Inside a bracket's 90 mm bore we need the standing outer gear of a small planetary stage. Measure from the end of the hub that closes the bore on one side. An aluminium flange closes the other side at 14 mm, and it has to take the gear's torque; its face is solid from 33 mm radius outward.

Three planets, 27 teeth, module 1, 20°, run round a sun of 18 teeth. Their teeth lie between 0.6 and 9.6 mm. Screws pull hub and flange together against the bracket, and none of that force may go through your part. Peak reaction torque is 32 N m, changing direction with the drive. It runs in grease, sealed. The gear must drop in by hand during assembly. We make 600 units a year with one in each.

The planets fix the teeth: 18 + 2 x 27 = 72, module 1, with 70 mm across the tips. That leaves a ring only about 7.7 mm thick between the tooth roots and the bore. It is turned from 42CrMo4, with the teeth broached right through, then hardened and ground outside.

At 89.96 mm the outside slides into the bracket by hand and is centred there. The ring is 13.5 mm long. It rests on the flange and stops 0.5 mm short of the hub, so the screws clamp only the bracket.

Four 4 mm holes on an 82 mm circle take slotted spring pins into the flange. Each carries 32 / 0.041 / 4 = 195 N. Solid dowels would need closer holes and would strain the thin wall, while spring pins give a little. The holes are turned 2.5°, half a tooth pitch, so each lies behind a tooth and not behind a gap, where the wall is thinnest.

The part in build123d (millimetres):

```python
"""Fixed ring gear. z runs along its axis toward the flange, and the hub's end, from which the brief measures, lies at z = 45."""

import math
from typing import NamedTuple
from build123d import *

class Gear(NamedTuple):
    module: float
    teeth: int
    inner: bool = False

    @property
    def pitch(self):
        return self.module * self.teeth

    @property
    def tip(self):
        return self.pitch + (-2 if self.inner else 2) * self.module

    @property
    def backlash(self):
        """What each gear's teeth are thinned by: room for the centres' errors and for the quench."""
        return max(0.04 * self.module, 0.06)


class Holes(NamedTuple):
    """Holes along z from the face `start` to `end`. kind: drill, ream or tap. sink: a counterbore's diameter, depth and, if it has one, chamfer."""
    at: list
    d: float
    start: float
    end: float
    kind: str = "drill"
    through: bool = False
    sink: tuple = ()


def polar(r, angle):
    return r * math.cos(math.radians(angle)), r * math.sin(math.radians(angle))


def circle_of(d, count, first=0.0, about=(0, 0)):
    return [(about[0] + x, about[1] + y) for x, y in (polar(d / 2, first + 360 * k / count) for k in range(count))]


THREAD_PITCH = {2.5: 0.45, 3: 0.5, 4: 0.7, 5: 0.8, 6: 1, 8: 1.25}
DRILL_POINT, RUN_OUT = 140, 3  # a blind thread is drilled RUN_OUT pitches deeper
SLIP = 0.04
SPRING_PIN_D = 4
BOSS_BORE = 90
RING_1 = Gear(1, 72, True)
HUB_NOSE = 45
ADAPTER_IN = 59
FIXED_LOW, FIXED_TOP, FIXED_DOWELS = HUB_NOSE + 0.5, ADAPTER_IN, circle_of(82, 4, 2.5)  # clear of the hub, so that the screws clamp only the bracket
FIXED_OUTSIDE = [(BOSS_BORE - SLIP, FIXED_LOW, 0.8), (BOSS_BORE - SLIP, FIXED_TOP, 0.5)]
FIXED_INSIDE = [(RING_1.tip, FIXED_LOW, 0.4), (RING_1.tip, FIXED_TOP, 0.4)]
FIXED_HOLES = Holes(FIXED_DOWELS, SPRING_PIN_D, FIXED_TOP, FIXED_LOW, "ream", True)


def chamfered(corners):
    """The (radius, z) points of a closed half section whose corners are (diameter, z[, chamfer])."""
    points, out = [Vector(c[0] / 2, c[1]) for c in corners], []
    for k, (corner, p) in enumerate(zip(corners, points)):
        ends = [p + (q - p).normalized() * corner[2] for q in (points[k - 1], points[(k + 1) % len(points)])] if len(corner) > 2 else [p]
        out += [(e.X, e.Y) for e in ends]
    return out


def half_section(outside, inside=None):
    inside = inside or [(0, outside[0][1]), (0, outside[-1][1])]
    with BuildSketch(Plane.XZ) as section:
        Polygon(*chamfered(outside + inside[::-1]), align=None)
    return section.sketch


def drill_of(holes):
    """Diameter and depth of the drilled part: a tap drill runs on past a blind thread."""
    depth = abs(holes.end - holes.start)
    if holes.kind == "tap":
        pitch = THREAD_PITCH[holes.d]
        return round(holes.d - pitch, 1 if holes.d > 3 else 2), depth + (0 if holes.through else RUN_OUT * pitch)
    if holes.kind == "ream":
        return round(holes.d - 0.2, 1), depth + (0 if holes.through else 1)
    return holes.d, depth


def cut_holes(*patterns, plane=Plane.XY):
    for h in patterns:
        way, (core, deep), depth = math.copysign(1, h.end - h.start), drill_of(h), abs(h.end - h.start)
        steps = [(h.sink[0], 0), h.sink[:2], (h.d, h.sink[1])] if h.sink else [(h.d, 0)]
        if len(h.sink) > 2:
            steps[:1] = [(h.sink[0] + 2 * h.sink[2], 0), (h.sink[0], h.sink[2])]
        steps += [(h.d, depth)] + ([(core, depth), (core, deep)] if deep > depth else [])
        tip = deep + (0 if h.through else core / 2 / math.tan(math.radians(DRILL_POINT / 2)))
        with BuildPart() as tool:
            revolve(half_section([(d, h.start + way * z) for d, z in steps], [(0, h.start), (0, h.start + way * tip)]), Axis.Z)
        add([plane * Pos(x, y) * tool.part for x, y in h.at], mode=Mode.SUBTRACT)


def tooth_arcs(gear):
    """Three-point arcs round an involute gear of 20 degrees, with a tooth (of an inner gear: a gap) on +x."""
    m, r, alpha = gear.module, gear.pitch / 2, math.radians(20)
    base, step = r * math.cos(alpha), 360 / gear.teeth
    thick = math.pi * m / 2 + (gear.backlash if gear.inner else -gear.backlash)
    involute = lambda a: math.tan(a) - a
    half = lambda at: math.degrees(thick / (2 * r) + involute(alpha) - involute(math.acos(min(base / at, 1))))
    low, top = (r - 1.1 * m, r + m) if gear.inner else (r - 0.95 * m, r + 1.1 * m)
    crest, root = (r + 1.25 * m, low) if gear.inner else (top, r - 1.25 * m)
    flank = [(at, half(at)) for at in (low, (low + top) / 2, top)]
    tooth = [[(at, -a) for at, a in flank], [(top, -half(top)), (crest, 0), (top, half(top))], flank[::-1], [flank[0], (root, step / 2), (low, step - half(low))]]
    return [[polar(at, k * step + a) for at, a in arc] for k in range(gear.teeth) for arc in tooth]


def cut_teeth(gear, low, top):
    outline = Wire([Edge.make_three_point_arc(*[(x, y, low) for x, y in arc]) for arc in tooth_arcs(gear)])
    gaps = Face(outline) if gear.inner else Face(Wire.make_circle(gear.tip / 2 + gear.module, Plane.XY.offset(low)), [outline])
    extrude(gaps, top - low, dir=(0, 0, 1), mode=Mode.SUBTRACT)


with BuildPart() as ring:
    revolve(half_section(FIXED_OUTSIDE, FIXED_INSIDE), Axis.Z)
    cut_holes(FIXED_HOLES)
    cut_teeth(RING_1, FIXED_LOW, FIXED_TOP)

result = ring.part
```
